A cargo basket rolls in and out of a robot's bed on a row of rollers along each edge. Each row's axles are held between an outer bar and this inner rail.

Datum: the inner face of the bed's rear cross member, at the level of the bed frame's top.

- The front cross member's inner face is 1,670 mm ahead. Both members are 40 mm deep, their tops at the datum.
- Five axles, 16 mm in diameter, cross the rail at 55, 425, 835, 1,245 and 1,615 mm, all 26 mm below the datum.
- The axles must line up with holes in the outer bar once the frame is welded.
- Short cross pieces, 40 mm square, butt on the rail's inner side at 480 and 1,190 mm.
- Worst load: 1.1 kN down at one axle, on a bump.
- Outdoors, in rain and mud. 200 a year.

Cross members and cross pieces are all 40 mm deep, so a 40 x 40 mm tube meets them flush at top and bottom. It is S235 with a 1.5 mm wall, sawn to 1,670 mm.

The wall is thin because the load allows it. With 1.1 kN at mid-length and no help from the cross pieces, the bending moment is 1.1 kN x 1,670 / 4 = 459 N m. Over 2,380 mm³, with the axle's holes taken out, that gives 193 MPa, against 235.

The axles pass through both side walls in 16.2 mm holes, 6 mm below the tube's middle. That is close to where bending stress is zero, and 4 mm clear of the bottom wall.

The holes are drilled after welding, in line with the outer bar, because welding would pull holes drilled earlier out of line.

With the axles' holes alone, rain that seeps in round the axles would stand 4 mm deep on the bottom wall and rust it from within. That wall therefore has a 6 mm drain hole 30 mm from each end.

The part in CadQuery (millimetres):

```python
"""Roller rail. z runs forward from the rear cross member's inner face, y up from the tube's middle, 20 mm below the datum.

All places but RAIL_AXLES and RAIL_DRAINS are on the robot's own axes, x forward and z up.
"""

import cadquery as cq

BED_TUBE = (40, 40, 2)
ROLLER_TUBE = (40, 40, 1.5)
SLEEVE = {8: (12, 1.5), 10: (16, 2.5), 12: (16, 1.5)}  # by bolt size, a sleeve's diameter and wall; each axle is the sleeve of an M12 bolt
SLEEVE_PLAY = 0.2
AXLE_HOLE = SLEEVE[12][0] + SLEEVE_PLAY
DRAIN = (6, 30)  # a hole in the bottom wall: diameter, distance from the rail's end
BED_X = 45
BED_L = 1750
BED_Z = 718
BED_REAR = BED_X - BED_L / 2
FRAME_Z = BED_Z - BED_TUBE[1] / 2
RAIL_L = BED_L - 2 * BED_TUBE[0]
RAIL_X = BED_REAR + BED_TUBE[0]
BED_ROLLER_X = [BED_X + x for x in (-780, -410, 0, 410, 780)]
BED_ROLLER_Z = 692


def box_tube(w, h, wall, length):
    outer = cq.Workplane("XY").rect(w, h).extrude(length).edges("|Z").fillet(2 * wall)
    inner = cq.Workplane("XY").rect(w - 2 * wall, h - 2 * wall).extrude(length).edges("|Z").fillet(wall)
    return outer.cut(inner)


RAIL_AXLES = [(BED_ROLLER_Z - FRAME_Z, x - RAIL_X) for x in BED_ROLLER_X]  # y, z
RAIL_DRAINS = [(0, z) for z in (DRAIN[1], RAIL_L - DRAIN[1])]  # x, z

axle_holes = (
    cq.Workplane("YZ")
    .pushPoints(RAIL_AXLES)
    .circle(AXLE_HOLE / 2)
    .extrude(ROLLER_TUBE[0], both=True)
)
drains = (
    cq.Workplane("XZ", origin=(0, -ROLLER_TUBE[1] / 2, 0))
    .pushPoints(RAIL_DRAINS)
    .circle(DRAIN[0] / 2)
    .extrude(-2 * ROLLER_TUBE[2])  # through the bottom wall only
)

result = box_tube(*ROLLER_TUBE, RAIL_L).cut(axle_holes).cut(drains)
```
